A servo rolls a robot arm's forearm through an M4 bolt, and this piece stops the bolt's hexagon head (7 mm across flats, 2.8 mm high) from turning against the drive. It lies against a plain disc 21 mm across and 2 mm thick, on which the head is clamped by a nut; four M3 × 8 screws on a 14 mm circle pass through both into standoffs threaded 6 mm deep, with 10 mm free behind. The stall torque is 1.08 N m either way, the arm works indoors, and the yearly number is 1,000.

A hexagonal hole in flat sheet holds the head positively and needs no machining after the laser. The disc is 5052-H32, 2 mm thick and 21 mm across, to match its neighbour.

The hole is 7.1 mm across flats, so the head drops in with 0.05 mm a side. If the nut's friction slips, the head bears near its six corners at about 1.08 / (6 × 0.002) = 90 N each. The fit would then show a play of about 1.4° each way, so the nut has to stay tight.

The head stands 0.8 mm out of the sheet, into the free space behind. Both discs together are 4 mm thick, which leaves the M3 × 8 screws 4 mm of thread in the standoffs. Thicker sheet would shorten that.

CAD program (FreeCAD, mm):

```python
"""Key disc."""

import FreeCAD as App
import Part
from FreeCAD import Vector
from math import cos, radians, sin

T = 2
M4_CLOSE = 4.2
SPARE_D = 3.2  # close holes for M3 screws
HORN_D = 21
HORN_CIRCLE = 14
HORN_HOLES = [(HORN_CIRCLE / 2 * cos(radians(a)), HORN_CIRCLE / 2 * sin(radians(a))) for a in (45, 135, 225, 315)]
BOLT_FLATS = 7


def horn_cutout(centre_d):
    """A centre hole, and four holes for M3 screws on a 14 mm circle."""
    holes = [Part.makeCylinder(centre_d / 2, T)]
    for x, y in HORN_HOLES:
        holes.append(Part.makeCylinder(SPARE_D / 2, T, Vector(x, y, 0)))
    return Part.makeCompound(holes)


def make_key_disc():
    """Its hexagon drives the roll bolt's head."""
    disc = Part.makeCylinder(HORN_D / 2, T)
    disc = disc.cut(horn_cutout(M4_CLOSE))
    corner_r = (BOLT_FLATS / 2 + 0.05) / cos(radians(30))
    corners = [Vector(corner_r * cos(radians(a)), corner_r * sin(radians(a)), 0) for a in range(0, 360, 60)]
    hexagon = Part.Face(Part.makePolygon(corners + corners[:1]))
    return disc.cut(hexagon.extrude(Vector(0, 0, T))).removeSplitter()


result = make_key_disc()
Part.show(result)
```
